An 80 mm propeller turns at up to 27,000 rpm inside a plain plastic ring, and needs a smooth air passage round it that can be fitted from above by hand. Taking the ring's axis and lower edge as datum, the blade tips run between 4.5 and 9.5 mm up; the ring is 16 mm high, with a recess 95.2 mm across above a shelf at 15 mm, and below that a bore that narrows from 94.0 to 92.2 mm at 1.25 mm up, where three pockets, 18.8° wide and centred at -25°, 90° and 205°, open outward to a radius of 48 mm. Rotor and duct together lift 3.6 N at most, indoors at -20 to 50 °C, and 6,000 are needed a year.

The passage narrows to 83.4 mm at 7 mm up, level with the blade tips, which leaves 1.7 mm round them. Above, it opens in a rounded inlet to the ring's top; below, it widens to 89 mm, so that the air slows a little as it leaves.

Filled solid out to the ring, the throat would be several millimetres thick and would sink. The liner is therefore a shell of 1.1 mm, hollow behind. It is injection moulded in polycarbonate: cavity and core meet at the throat, and two slides form the hollow back.

A lip of 95 mm rests on the ring's shelf. At the foot, three barbs, each 18° wide, reach 0.55 mm beyond the bore and snap outward into the pockets, with 0.25 mm of play under their roofs. No screws or glue are needed.

CAD program (build123d, mm):

```python
"""Duct liner, about the ring's axis; the ring's lower edge is at z = 40."""

import math
from build123d import *

DUCT_TOP = 56
DUCT_LOW = 40
THROAT_R = 41.7
THROAT_Z = 47
LINER_R, LINER_LOW_R, LINER_LIP, LINER_WALL = 47.5, 46, 55, 1.1
BARB_ANGLES = (-25, 90, 205)
BARB_ARC = 18


def turned(profile, x=0, y=0, start=0, arc=360):
    """An (r, z) outline revolved about an upright axis."""
    with BuildPart() as body:
        revolve(face(profile, Plane.XZ), Axis.Z, arc)
    return Pos(x, y) * Rot(0, 0, start) * body.part


def face(outline, plane=Plane.XY, at=0):
    """A polygon; a third number at a corner blends it over that distance."""
    def toward(p, q):
        cut = min(p[2], 0.45 * math.dist(p[:2], q[:2])) if len(p) > 2 else 0
        return Vector(*p[:2], at) + (Vector(*q[:2]) - Vector(*p[:2])).normalized() * cut
    edges = []
    for before, p, after in zip([outline[-1], *outline], outline, [*outline[1:], outline[0]]):
        if len(p) > 2:
            edges.append(Edge.make_bezier(toward(p, before), Vector(*p[:2], at), toward(p, after)))
        edges.append(Edge.make_line(toward(p, after), toward(after, p)))
    return plane * Face(Wire(edges))


lip, foot = DUCT_TOP + 0.1, DUCT_LOW + 1
with BuildPart() as liner:
    with BuildSketch(Plane.XZ):
        with BuildLine():
            ThreePointArc((LINER_R - 1.1, lip), (THROAT_R + 1.2, 52), (THROAT_R, THROAT_Z))
            ThreePointArc((THROAT_R, THROAT_Z), (THROAT_R + 0.7, 43.4), (LINER_LOW_R - 1.5, DUCT_LOW))
            Polyline((LINER_LOW_R - 1.5, DUCT_LOW), (LINER_LOW_R - 0.1, DUCT_LOW), (LINER_LOW_R, foot), (LINER_LOW_R - 0.9, foot + 0.1))
            ThreePointArc((LINER_LOW_R - 0.9, foot + 0.1), (THROAT_R + 0.6 + LINER_WALL, 43.8), (THROAT_R + LINER_WALL, THROAT_Z))
            ThreePointArc((THROAT_R + LINER_WALL, THROAT_Z), (THROAT_R + 1.1 + LINER_WALL, 51.5), (LINER_R - 0.7, LINER_LIP))
            Polyline((LINER_R - 0.7, LINER_LIP), (LINER_R, LINER_LIP), (LINER_R - 0.05, lip), (LINER_R - 1.1, lip))
        make_face()
    revolve(axis=Axis.Z)
    barb = [(LINER_LOW_R - 0.5, DUCT_LOW), (LINER_LOW_R + 0.1, DUCT_LOW), (LINER_LOW_R + 0.65, foot - 0.3), (LINER_LOW_R + 0.65, foot), (LINER_LOW_R - 0.5, foot)]
    add([turned(barb, start=a - BARB_ARC / 2, arc=BARB_ARC) for a in BARB_ANGLES])

result = liner.part
```
